- Half of a frame round the belt on a robot's upper arm, between the arm plate and a flat cover 15.5 mm above it. The same piece serves at both ends, turned over, so neither face may differ.
- Datum: the seam, x along the arm. The arm is 62 wide and ends in a radius of 31 about x = 116.5.
- Inside, a pulley 42 across turns at x = 116.5. At the other end it turns at x = 108.5 and slides 4 mm either way.
- M3 screws pass through at (2.9, ±26), (60, ±26), (116.5, ±26) and (142.5, ±2.9).
- A cable channel is held by M2 thread-forming screws at (35, -34) and (105, -34). Its cable bundle is tied at x = 94 with a 2.5 mm tie.
- 300 a year, for indoor use.

The piece carries little, but it must clear the pulley and hold the cables. Printed PLA suits it: it lies flat on the bed and grows 15.5 mm, with all its screw holes upright.

The wall is 9 thick, which gives the M3 screws plastic on both sides of their 3.4 holes. It leaves an inside radius of 22, so the pulley has 1 mm all round. Where the pulley slides, the end wall is still 5 away.

Two lugs outside the lower edge carry 1.7 pilots for the channel's M2 screws. The pilots go right through, so the screws can enter from either face.

At x = 94 a block stands out from the edge, with a 3.2 mm slot round a bar of 3 x 4. The tie goes round that bar, so a pull on the leads ends here. Lugs, slot and bar are symmetrical about mid-height, and one shape fits both ends.

The part in CadQuery (millimetres):

```python
"""Arm cover spacer."""

import cadquery as cq

UPPER_ARM = 305
PILOT = {2: 1.7, 3: 2.55}  # for thread-forming screws in plastic
CLEARANCE = {2: 2.4, 3: 3.4, 4: 4.5, 6: 6.6}  # ISO 273 medium
SADDLE_BAR = (3, 4)
SADDLE_WIDTH = 10
SADDLE_SLOT = 3.2
ARM_HALF = 31
COVER_FROM = 72
COVER_SPACER = 15.5
COVER_WALL = 9
COVER_RAIL = 26
COVER_PAIR = 2.9
COVER_HALF = (UPPER_ARM - COVER_FROM) / 2
COVER_SCREWS = [(x, s * COVER_RAIL) for x in (COVER_PAIR, 60, COVER_HALF) for s in (1, -1)]
COVER_SCREWS += [(COVER_HALF + COVER_RAIL, s * COVER_PAIR) for s in (1, -1)]
CHANNEL_LUGS = (35, 105)
CHANNEL_RAIL = -34
CHANNEL_SADDLE = 94


def half_cover(half):
    """One half of the upper arm's cover, from the seam."""
    return (
        cq.Workplane("XY")
        .moveTo(0.05, -half)
        .lineTo(COVER_HALF, -half)
        .threePointArc((COVER_HALF + half, 0), (COVER_HALF, half))
        .lineTo(0.05, half)
        .close()
        .extrude(COVER_SPACER / 2, both=True)
    )


lugs = (
    cq.Workplane("XY")
    .pushPoints([(x, CHANNEL_RAIL + 2) for x in CHANNEL_LUGS])
    .slot2D(4 + 7, 7, 90)
    .extrude(COVER_SPACER / 2, both=True)
)
screws = (
    cq.Workplane("XY")
    .pushPoints(COVER_SCREWS)
    .circle(CLEARANCE[3] / 2)
    .extrude(COVER_SPACER, both=True)
)
saddle = (
    cq.Workplane("XY")
    .center(CHANNEL_SADDLE, -ARM_HALF)
    .rect(SADDLE_WIDTH, 2 * (SADDLE_BAR[0] + 2.5))
    .extrude(COVER_SPACER / 2, both=True)
)
# the tie goes round this bar
tie = (
    cq.Workplane("YZ", origin=(CHANNEL_SADDLE, -ARM_HALF, 0))
    .moveTo(-5, 0)
    .rect(10, COVER_SPACER)
    .moveTo(-2.5 - SADDLE_BAR[0] / 2, 0)
    .rect(*SADDLE_BAR)
    .extrude(SADDLE_SLOT / 2, both=True)
)
pilots = (
    cq.Workplane("XY")
    .pushPoints([(x, CHANNEL_RAIL) for x in CHANNEL_LUGS])
    .circle(PILOT[2] / 2)
    .extrude(COVER_SPACER, both=True)
)

result = (
    half_cover(ARM_HALF)
    .cut(half_cover(ARM_HALF - COVER_WALL))
    .union(lugs)
    .cut(screws)
    .union(saddle)
    .cut(tie)
    .cut(pilots)
)
```
